- Closes the gear room of a servo, bolts it to its mount and stops the output. Datum: x from body centre toward the lead end, z from the case-screw heads.
- Below: case 40 x 20 mm, joint at z 25. Its lip, 36.76 x 17.46 mm, rises 1.9 mm inside a 0.6 mm seal ring. M2 screws at x ±17.3, y ±7.3 reach z 30.
- Mount: face at z 26.4, screws up to M4 on 48 x 10 mm.
- Output at x 9.5: bearing 10 x 2.5 mm from z 34.1, then an O-ring of 0.8 mm section on the 5.99 mm shaft. Its wheel is 17.1 mm across.
- Bushes 4 mm across, 2.5 mm long, at x -1.25 and -10.1, thrust faces at z 33.95.
- Gear 14.46 mm across at x -1.25, and the pinion that drives it, 4.44 mm across at x -10.1, both up to z 33.8.
- A 2 mm pin, 5.6 mm from the output axis, tip z 33.3, must stop 100 degrees each side of the lead end with 612 N.
- Outdoors, immersion. Yearly need 5,000.

Three axes end in this cover, so their seats have to be true to each other. Milling from 6061-T6 lets one holding from below cut the gear room and all seats.

The room is 17.5 mm wide and clears the output wheel by 0.2 mm a side, which leaves 1.25 mm of wall. A rebate at its mouth takes the seal ring. Above z 31.5 only what is needed is cut away: a 14.9 mm wide pocket for the upper gear and its pinion, the bearing's way in, and a 2.7 mm track for the stop pin. The metal left at the track's ends forms the stops.

The bearing seat is 9.995 mm, a very light press that leaves the balls their play in the cold. Above it, the O-ring has a 7.3 mm seat.

The ears are 2.3 mm thick and span 54 mm, with 4.5 mm holes open to the tips. The screw holes are blind and lie outside the seal, so they let no water in.

The model, in CadQuery:

```python
"""Gear cover."""

from math import cos, degrees, radians, sin
import cadquery as cq

LENGTH, WIDTH = 40, 20
CORNER_FLAT, CABLE_END_R, MOTOR_END_R = 2, 4.5, 3
UPPER_SEAM_Z = 25
EAR_Z = 26.4
EAR_TOP_Z = 28.7
TOP_Z = 37.2
BOSS_Z = 38.1
EAR_SPAN, EAR_R, EAR_CHAMFER, EAR_CHAMFER_FROM = 54, 3, 0.2, 19.5
EAR_PITCH, EAR_HOLE_D, EAR_SLOT = (48, 10), 4.5, 3.2  # standard servo mount, 48 x 10
TOP_CHAMFER = 1.7
BOSS_D = 14.2
BOSS_CHAMFER = 0.5
SCREW_PITCH = (34.6, 14.6)
SCREW_D = 2
OUTPUT_X, SHAFT_HOLE_D = 9.5, 6.2
# module and teeth of each gear
PINION_2, WHEEL_3 = (0.3, 12), (0.3, 47)
PINION_3, OUTPUT_WHEEL = (0.5, 10), (0.5, 33)


def centres(a, b):
    module, teeth = a
    return module * (teeth + b[1]) / 2


CENTRE_X = OUTPUT_X - centres(PINION_3, OUTPUT_WHEEL)
OUTER_X = CENTRE_X - centres(PINION_2, WHEEL_3)
SMALL_LEAD_IN = 0.15
BUSH_D = 4
BUSH_L = 2.5
BUSH_Z = 33.95
BEARING_D = 10
BEARING_W = 2.5
BEARING_SEAT_D = BEARING_D - 0.005  # the lightest press, which leaves the balls their play down to -10 C
UPPER_BEARING_Z = 34.1
STOP_R = 5.6
STOP_PIN_D = 2
STOP_TRACK_W = 2.7
TRAVEL = 100
ROOM_L, ROOM_W, ROOM_CORNER, ROOM_R = 36.8, 17.5, 5.3, 3.2
REBATE_W = 0.45
REBATE_H = 0.8
REBATE_CHAMFER = 0.12
ROOM_TOP_Z, ROOF_Z, WHEEL_3_ROOM_D, BEARING_WAY_D = 31.5, 34.2, 14.9, 10.4
SHAFT_SEAL_SEAT_D = 7.3
SHAFT_SEAL_SEAT_H = 1
CASE_THREAD_L, CASE_DRILL_L = 5.7, 7
PILOT_UNDER, PILOT_OVER = 0.2, 0.5  # the hole for a reamer is so much narrower and deeper


def level(z):
    return cq.Workplane("XY", origin=(0, 0, z))


def case():
    """The case below the ears: flats at the motor end, round at the cable end."""
    return (
        level(UPPER_SEAM_Z)
        .rect(LENGTH, WIDTH)
        .extrude(EAR_Z - UPPER_SEAM_Z)
        .edges("|Z and >X")
        .fillet(CABLE_END_R)
        .edges("|Z and <X")
        .chamfer(CORNER_FLAT)
    )


def top():
    return (
        level(EAR_TOP_Z)
        .rect(LENGTH, WIDTH)
        .extrude(TOP_Z - EAR_TOP_Z)
        .edges("|Z and >X")
        .fillet(CABLE_END_R)
        .edges("|Z and <X")
        .fillet(MOTOR_END_R)
        .faces(">Z")
        .edges()
        .chamfer(TOP_CHAMFER)
    )


def ears():
    height = EAR_TOP_Z - EAR_Z
    holes = level(EAR_Z).rarray(*EAR_PITCH, 2, 2).circle(EAR_HOLE_D / 2).extrude(height)
    slots = (
        level(EAR_Z)
        .rarray(EAR_SPAN, EAR_PITCH[1], 2, 2)
        .rect(EAR_SPAN - EAR_PITCH[0], EAR_SLOT)
        .extrude(height)
    )
    return (
        level(EAR_Z)
        .rect(EAR_SPAN, WIDTH)
        .extrude(height)
        .edges("|Z")
        .fillet(EAR_R)
        .cut(holes)
        .cut(slots)
        .faces(">Z")
        .edges()
        .chamfer(EAR_CHAMFER)
    )


def room(height, grow=0):
    """The room inside all three case pieces; its cut corners leave metal for the screws."""
    return (
        level(UPPER_SEAM_Z)
        .rect(ROOM_L + 2 * grow, ROOM_W + 2 * grow)
        .extrude(height)
        .edges("|Z")
        .chamfer(ROOM_CORNER + grow * (2 - 2 ** 0.5))
        .edges("|Z")
        .fillet(ROOM_R + grow)
    )


def disc(x, d, z, height):
    """A round boss or bore that rises from height z."""
    return level(z).center(x, 0).circle(d / 2).extrude(height)


def stop_track():
    """The track whose ends stop the output."""
    end = TRAVEL - degrees((STOP_TRACK_W - STOP_PIN_D) / 2 / STOP_R)
    inner, outer = STOP_R - STOP_TRACK_W / 2, STOP_R + STOP_TRACK_W / 2

    def at(r, angle):
        return r * cos(radians(angle)), r * sin(radians(angle))

    return (
        level(ROOM_TOP_Z)
        .center(OUTPUT_X, 0)
        .moveTo(*at(outer, -end))
        .threePointArc(at(outer, 0), at(outer, end))
        .tangentArcPoint(at(inner, end), relative=False)
        .threePointArc(at(inner, 0), at(inner, -end))
        .tangentArcPoint(at(outer, -end), relative=False)
        .close()
        .extrude(ROOF_Z - ROOM_TOP_Z)
    )


def roof():
    """Room for wheel 3 and pinion 2, the way in of the bearing, and the stop track."""
    return (
        level(ROOM_TOP_Z)
        .center((CENTRE_X + OUTER_X) / 2, 0)
        .slot2D(CENTRE_X - OUTER_X + WHEEL_3_ROOM_D, WHEEL_3_ROOM_D)
        .extrude(ROOF_Z - ROOM_TOP_Z)
        .union(disc(OUTPUT_X, BEARING_WAY_D, ROOM_TOP_Z, ROOF_Z - ROOM_TOP_Z))
        .union(stop_track())
    )


def funnel(x, d, z, size):
    """The lead-in of a hole whose mouth lies at height z and faces down."""
    return cq.Workplane(obj=cq.Solid.makeCone(d / 2 + size, d / 2, size, pnt=cq.Vector(x, 0, z)))


def screw_holes(d, depth):
    return level(UPPER_SEAM_Z).rarray(*SCREW_PITCH, 2, 2).circle(d / 2).extrude(depth)


boss = disc(OUTPUT_X, BOSS_D, TOP_Z, BOSS_Z - TOP_Z).faces(">Z").edges().chamfer(BOSS_CHAMFER)
cover = (
    ears()
    .union(level(EAR_Z).rect(2 * EAR_CHAMFER_FROM, WIDTH).extrude(EAR_TOP_Z - EAR_Z))
    .union(top())
    .union(boss)
    .union(case())
)

# gear room, seal rebate and roof
cover = cover.cut(room(ROOM_TOP_Z - UPPER_SEAM_Z)).cut(room(REBATE_H, REBATE_W))
# the inner edge of the lowest face, which passes over the seal
rebate_mouth = cover.faces("<Z").val().innerWires()[0].Edges()
cover = cover.newObject(rebate_mouth).chamfer(REBATE_CHAMFER)
cover = cover.cut(roof())

# seats of the bearing, the shaft seal and the pin bushes
cover = (
    cover.cut(disc(OUTPUT_X, BEARING_SEAT_D, UPPER_BEARING_Z, BEARING_W))
    .cut(funnel(OUTPUT_X, BEARING_SEAT_D, ROOF_Z, SMALL_LEAD_IN))
    .cut(disc(OUTPUT_X, SHAFT_SEAL_SEAT_D, UPPER_BEARING_Z + BEARING_W, SHAFT_SEAL_SEAT_H))
    .cut(disc(OUTPUT_X, SHAFT_HOLE_D, ROOF_Z, BOSS_Z - ROOF_Z))
)
for x in (CENTRE_X, OUTER_X):
    cover = (
        cover.cut(disc(x, BUSH_D, BUSH_Z, BUSH_L - PILOT_OVER))
        .cut(disc(x, BUSH_D - PILOT_UNDER, BUSH_Z, BUSH_L))
        .cut(funnel(x, BUSH_D, ROOF_Z, SMALL_LEAD_IN))
    )

# M2 holes for the case screws
cover = cover.cut(screw_holes(SCREW_D, CASE_THREAD_L)).cut(screw_holes(1.6, CASE_DRILL_L))

result = cover
```
